- Side plate of a folding knife's handle. It carries the pins, and blades and springs slide against its inner face.
- Datum: midway between the two blade pivots, x along the handle, y toward its back.
- Outside it lie a plastic cover and two steel end caps, which share its outline. The back is a hollow arc of radius 600 through y = 5.3; the belly is an arc of radius 240 through y = -8.4. The ends are at x = ±45 at the belly and ±44.1 at the back, bowed out 0.5. Corner radii are 3 at the back and 2.2 at the belly.
- Pins of 2.4 mm pass through at (±38.5, 0) and (0, 2.5).
- Pins of 1.6 mm at (±25.8, -0.4) hold the cover. They end in this plate, and nothing may stand above its inner face.
- The middle pin pulls it toward the back with up to 520 N; the end pins hold it.
- At most 1 mm thick. Sweat and damp.
- 100,000 a year.

The pull of the middle pin settles the material. 520 N over pins 77 mm apart gives 260 × 38.5 = 10,010 N·mm. At the middle hole a 0.8 mm plate then sees about 600 MPa. Annealed stainless would stay bent, so the plate is full-hard 301 strip, which yields above 900 MPa.

Outline and holes are pierced and blanked in one stroke, which keeps the hole pattern the same on every plate. The holes are 0.1 mm larger than their pins: 2.5 and 1.7 mm.

The small pins are riveted into 90° countersinks on the inner face, cut after blanking. Each is 2.6 mm across for a 2.4 mm head, so the head ends 0.1 mm below the surface and the blades pass freely. The countersink is 0.45 mm deep and leaves 0.35 mm of straight hole under it.

The model, in FreeCAD:

```python
"""Outer liner."""

from math import sqrt

import FreeCAD as App
import Part
from FreeCAD import Vector

END_X, END_LEAN, END_BULGE = 45, 0.9, 0.5
BACK_Y, BACK_R, BACK_CORNER = 5.3, 600, 3
BELLY_Y, BELLY_R, BELLY_CORNER = -8.4, 240, 2.2
LINER_T = 0.8
PIVOT = dict(x=38.5, y=0, hole=2.5)
CENTRE = dict(x=0, y=2.5, hole=PIVOT["hole"])
RIVET = dict(x=25.8, y=-0.4, hole=1.7, head=2.4)
RIVET_SUNK = 0.1  # below the liner's inner face, clear of the blades


def arc_point(x, y0, radius):
    """The point at x on one of the handle's arcs."""
    return Vector(x, y0 + radius - sqrt(radius**2 - x**2), 0)


def places(pin):
    return [Vector(x, pin["y"], 0) for x in sorted({-pin["x"], pin["x"]})]


def end_arc(start, end):
    """An end of the handle, bulging to the left of the way from start to end."""
    chord = end - start
    left = Vector(-chord.y, chord.x, 0).normalize()
    return Part.Arc(start, (start + end) * 0.5 + left * END_BULGE, end)


def handle_outline():
    back = [arc_point(k * (END_X - END_LEAN), BACK_Y, BACK_R) for k in (-1, 0, 1)]
    belly = [arc_point(k * END_X, BELLY_Y, BELLY_R) for k in (1, 0, -1)]
    arcs = [
        Part.Arc(*back),
        end_arc(back[2], belly[0]),
        Part.Arc(*belly),
        end_arc(belly[2], back[0]),
    ]
    return Part.Wire([arc.toShape() for arc in arcs])


def upright_edges(shape):
    return [e for e in shape.Edges if abs(e.tangentAt(e.FirstParameter).z) > 0.999]


liner = Part.Face(handle_outline()).extrude(Vector(0, 0, LINER_T))
liner = liner.makeFillet(
    BACK_CORNER, [e for e in upright_edges(liner) if e.CenterOfMass.y > 0]
)
liner = liner.makeFillet(
    BELLY_CORNER, [e for e in upright_edges(liner) if e.CenterOfMass.y < 0]
)

holes = []
for pin in (PIVOT, CENTRE, RIVET):
    for place in places(pin):
        holes.append(
            Part.makeCylinder(pin["hole"] / 2, LINER_T + 2, place - Vector(0, 0, 1))
        )
liner = liner.cut(holes)

# 90 degree countersinks, open at the underside
sink_r = RIVET["head"] / 2 + RIVET_SUNK
sinks = [Part.makeCone(sink_r, 0, sink_r, place) for place in places(RIVET)]
result = liner.cut(sinks)
Part.show(result)
```
